- Carries one side of a robot's tilting wrist in a ball bearing, and lets the last motor's cable through along the axis. The cable is 9 mm thick, its plug 16 mm.
- Datum: the bearing's outer face; inward is negative.
- Bearing: 60 × 95 × 18 mm. Its inner ring, about 71 mm across at the shoulder, must be clamped.
- Next comes a loose spacer, from −18 to −31.
- Then the iron tilt housing: face at −31, bore 59.98 mm, 40 mm deep. An M8 set screw enters it radially at −44.
- The cable lies coiled from 10 mm outside the datum.
- Radial load: 6 kN for long, 14 kN at peak.
- Travel ±120°. 1,000 a year.

A flanged sleeve, turned from C45 tube and blackened, does both jobs.

Its outside is 60.02 mm, which gives 0.04 mm of press fit, and it reaches 27 mm into the housing's bore. The same diameter carries the bearing. A flange, 70 mm across and 5 mm thick, clamps the inner ring against the spacer. It is smaller than the ring's shoulder, so it stays off the seal and the outer ring, and it leaves 5 mm to the coiled cable.

The bore is 42 mm, so the plug passes with ease. Strength allows it: 14 kN at 22 mm from the housing, on 16,100 mm³, is 19 MPa.

A groove 8.4 mm wide at −44 takes the set screw's tip, which keeps the sleeve from creeping out. The bore's outer mouth has a 3 mm chamfer where the cable bends into it.

The part in OpenSCAD (millimetres):

```openscad
// Tilt journal.

$fn = 96;

LOCK_GROOVE = 8.4;
JOURNAL_LOCK = [27.5, -44];  // root and middle of the groove for its set screw

bore = 21;
journal = 30.01;
flange = 35;
bottom = -58;
top = 5;

bottom_lead = 2;  // chamfers
top_lead = 3;
journal_lead = 1;
flange_lead = 0.5;

function groove(crest, root, middle, width) = [
    [crest, middle - width / 2],
    [root, middle - width / 2],
    [root, middle + width / 2],
    [crest, middle + width / 2]
];

JOURNAL = [
    [bore, bottom + bottom_lead],
    [bore + bottom_lead, bottom],
    [journal - journal_lead, bottom],
    [journal, bottom + journal_lead],
    each groove(journal, JOURNAL_LOCK[0], JOURNAL_LOCK[1], LOCK_GROOVE),
    [journal, 0],
    [flange - flange_lead, 0],
    [flange, flange_lead],
    [flange, top - flange_lead],
    [flange - flange_lead, top],
    [bore + top_lead, top],
    [bore, top - top_lead]
];

module turned(profile) {
    rotate_extrude()
        polygon(profile);
}

turned(JOURNAL);
```
